An ultrasonic ranger must look straight ahead from under the nose of an outdoor robot, past a shell that overhangs the front rail by 48 mm. Take the lower front edge of that 20 mm square rail as datum: the shell's underside is 20 mm above it, and two M5 bolts come up through the rail 10 mm behind it, 15 mm to each side of the middle. The ranger's board is 43 x 20 mm, with 3.2 mm holes at two opposite corners of a 38 x 15 mm rectangle (upper left and lower right, as the robot faces), a plug on its back and a 3 mm lead that arrives from the right with its plug already on. Rain runs off the nose above it. Loads are slight, and two are made a year.

The sensor has to stand ahead of the shell, so the block reaches 51 mm forward of the rail, 3 mm past the nose. Its top is 19 mm up, 1 mm under the shell. A tongue 6 mm thick lies under the rail and takes the two M5 bolts.

Acetal doesn't rust, takes up little water and holds small threads. At two a year the block is milled from solid, in setups from above, below and the front.

The board screws to the front face with two M2.5 screws in threads 8 mm deep. Behind it a pocket of 30 x 14 mm, 22 mm deep, makes room for the plug. An 8 mm slot, open below and to the right, lets the lead in with its plug on.

Water is the main worry. The top is closed, and a brow 3 mm long sheds the nose's run-off ahead of the board's upper edge. Whatever gets into the pocket leaves by the slot and by a 5.5 mm drain just behind the board. The brow doesn't keep the board dry: it ends 1.4 mm ahead of the board's front, and its drips land on the transducers, which stand 13 mm out. So the board is varnished on both sides before it is fitted, with the transducers' mouths masked.

CAD program (CadQuery, mm):

```python
"""Sonar block. The origin is on the front rail's lower front edge; the tongue lies under the rail."""

import cadquery as cq

SIDES = (-1, 1)
CLEAR = {3: 3.4, 4: 4.5, 5: 5.5, 6: 6.6, 8: 9}  # clearance holes, ISO 273
TYRE_D = 215
AXLE_Z = TYRE_D / 2
TUBE = 20
FRAME_FRONT = -117
FRAME_Z = AXLE_Z + 30  # underside
FRONT_X = FRAME_FRONT + TUBE / 2
SONAR_Z = 144.5
SONAR_HOLES, SONAR_TAP, SONAR_TAP_DRILL = ((19, -7.5), (-19, 7.5)), 2.5, 2.05  # M2.5 in its holes of 3.2 leaves room for their scatter
BLOCK_L, BLOCK_W, BLOCK_TOP, BLOCK_TONGUE, BLOCK_BOLT_Y = 51, 48, 19, 6, 15
BROW_L, BROW_T = 3, 1.8  # sheds the nose's run-off ahead of the board's upper edge
BLOCK_POCKET, BLOCK_POCKET_R, BLOCK_POCKET_DEEP = (30, 14), 3.5, 22
BLOCK_SLOT_W, BLOCK_SLOT_DEEP, BLOCK_SLOT_X, BLOCK_SLOT_END = 8, 16, -31, -8  # open below: it drains the pocket, and the lead goes in with its plug on
BLOCK_DRAIN_D, BLOCK_DRAIN_X = 5.5, -46  # through the pocket's floor, just behind the board
BLOCK_TAP_DEEP, BLOCK_DRILL_DEEP = 8, 11

SONAR_BOLTS = [(FRONT_X, s * BLOCK_BOLT_Y) for s in SIDES]

face = cq.Workplane("YZ", origin=(-BLOCK_L, 0, SONAR_Z - FRAME_Z))
underside = cq.Workplane("XY", origin=(0, 0, -BLOCK_TONGUE))
brow = [(-BLOCK_L - BROW_L, BLOCK_TOP), (-BLOCK_L - BROW_L, BLOCK_TOP - BROW_T), (-BLOCK_L, BLOCK_TOP - BROW_T)]
pocket = face.rect(*BLOCK_POCKET).extrude(BLOCK_POCKET_DEEP).edges("|X").fillet(BLOCK_POCKET_R)

block = (
    cq.Workplane("XZ")
    .polyline([(-BLOCK_L, -BLOCK_TONGUE), (TUBE, -BLOCK_TONGUE), (TUBE, 0), (0, 0), (0, BLOCK_TOP), *brow])
    .close()
    .extrude(BLOCK_W / 2, both=True)
    .copyWorkplane(cq.Workplane("XY"))
    .pushPoints([(x - FRAME_FRONT, y) for x, y in SONAR_BOLTS])
    .hole(CLEAR[5])
    .cut(pocket)
)
block = (
    block.copyWorkplane(face)
    .pushPoints(SONAR_HOLES)
    .circle(SONAR_TAP / 2)
    .cutBlind(BLOCK_TAP_DEEP)
    .copyWorkplane(face)
    .pushPoints(SONAR_HOLES)
    .circle(SONAR_TAP_DRILL / 2)
    .cutBlind(BLOCK_DRILL_DEEP)
)
block = (
    block.copyWorkplane(underside)
    .pushPoints([(BLOCK_SLOT_X, BLOCK_SLOT_END + BLOCK_W / 2)])
    .slot2D(BLOCK_W + BLOCK_SLOT_W, BLOCK_SLOT_W, 90)
    .cutBlind(BLOCK_SLOT_DEEP)
    .copyWorkplane(underside)
    .pushPoints([(BLOCK_DRAIN_X, 0)])
    .circle(BLOCK_DRAIN_D / 2)
    .cutBlind(BLOCK_TONGUE + SONAR_Z - FRAME_Z)
)

result = block
```
